The three phases of a small motor meet in one neutral point, and this is the end of one phase wire as it lies there. Three identical ends, 120 degrees apart about a common axis, make the joint; that is 30,000 ends a year.

The wire is 0.45 mm copper under its enamel, and all three arrive from the same end of the joint. Each carries up to 6.5 A. The joint must hold together by itself while it is being made permanent, because the operator has both hands busy.

A heat-shrink sleeve goes over it. It is 1.6 mm in bore as supplied, shrinks to 0.8 mm, and must grip. It runs straight for only 12.4 mm before it curves with the motor's ring of coils, and the joint must stay inside that straight length.

Twisting lets the three wires hold each other before any solder is applied, so each end is a helix of the phase's own copper wire, stripped, bent and tinned. Soft solder then makes the joint permanent.

The strand's bends lie 0.3 mm from the common axis. Between bends the three 0.45 mm wires touch, and at the bends about 0.05 mm is left for tin and solder. The bundle is at most 2 × (0.3 + 0.225) = 1.05 mm across: it enters the 1.6 mm sleeve freely and is still thick enough for the sleeve to grip.

The twist is 12 mm long, so 0.2 mm of straight sleeve is left at each end. One turn takes 8 mm, which gives one and a half turns. The helix is made as short straights, six to a turn, joined by bends of 1.45 mm radius.

The model, in CadQuery:

```python
"""Star strand. The stripped end of one phase, as it lies in the three-wire twist of the star point."""

from math import cos, radians, sin, tan
import cadquery as cq

WIRE = 0.45  # IEC 60317 winding wire, class 155, drawn without its enamel
DRESS_BEND = 1.45
STRAND_R = 0.3  # three wires in a sleeve, from its middle to theirs
STAR_L = 12
STAR_LAY = 8
STAR_STEPS = 6  # bends in one lay


def rounded_path(corners):
    """Straights and tangent arcs through corners given as (point, bend radius)."""
    edges, here = [], corners[0][0]
    for (before, _), (corner, bend), (after, _) in zip(corners, corners[1:], corners[2:]):
        coming, going = (corner - before).normalized(), (after - corner).normalized()
        setback = bend * tan(coming.getAngle(going) / 2)
        start, end = corner - coming * setback, corner + going * setback
        edges += [cq.Edge.makeLine(here, start), cq.Edge.makeTangentArc(start, coming, end)]
        here = end
    return cq.Wire.assembleEdges([*edges, cq.Edge.makeLine(here, corners[-1][0])])


def star_strand_corners():
    """A twist about the y axis."""
    steps = round(STAR_L / STAR_LAY * STAR_STEPS)
    corners = []
    for k in range(steps + 1):
        turn = radians(k * 360 / STAR_STEPS)
        point = cq.Vector(STRAND_R * cos(turn), STAR_L / 2 - k * STAR_L / steps, STRAND_R * sin(turn))
        corners.append((point, DRESS_BEND))
    return corners


path = rounded_path(star_strand_corners())
result = (
    cq.Workplane(cq.Plane(origin=path.positionAt(0), normal=path.tangentAt(0)))
    .circle(WIRE / 2)
    .sweep(path, transition="transformed")
)
```
